- Top closure of a router's hollow leg, and the seat for the table frame above it.
- The leg is a 100 mm square steel tube with a 3 mm wall and 6 mm outside corners.
- Measured inward from the frame's end, a 20 mm thick upright plate stands on the first 20 mm. A tube with 4 mm walls stands on the other 80 mm, over the inner 30 mm of the leg's width. Both are welded on.
- Together they bring down 1.5 kN and an end moment of 450 N m, acting along that direction.
- A moving column passes 5 mm outside the leg and 5 mm above it, so the leg's outline must not grow.
- Quantity: 800 a year.

What stands on the leg lines up with its walls. The upright plate sits over the outer end wall, and the far wall of the tube above sits over the inner one. The moment's push and pull therefore pass almost straight through the cap, which needn't act as a thick bending plate.

I make it 3 mm thick, the same as the leg's wall, in S235. The two edges then weld evenly, and there is a full flat surface to weld the parts above to.

It is laser-cut to the tube's outline, 100 mm square with 6 mm corners, so the seam can be ground flush and the leg grows nowhere. The plate has no holes: nothing is bolted to it, and dust stays out of the leg's top.

The part in FreeCAD (millimetres):

```python
"""Leg cap."""

import FreeCAD as App
import Part
from FreeCAD import Vector

LEG = 100
LEG_R = 6
TUBE_CAP_T = 3


def tube_cap(w, h, r, t):
    """A plate that is welded onto the end of a tube and ground flush."""
    plate = Part.makeBox(w, h, t, Vector(-w / 2, -h / 2, 0))
    corners = [e for e in plate.Edges if e.BoundBox.ZLength > t / 2]
    return plate.makeFillet(r, corners)


result = tube_cap(LEG, LEG, LEG_R, TUBE_CAP_T)
Part.show(result)
```
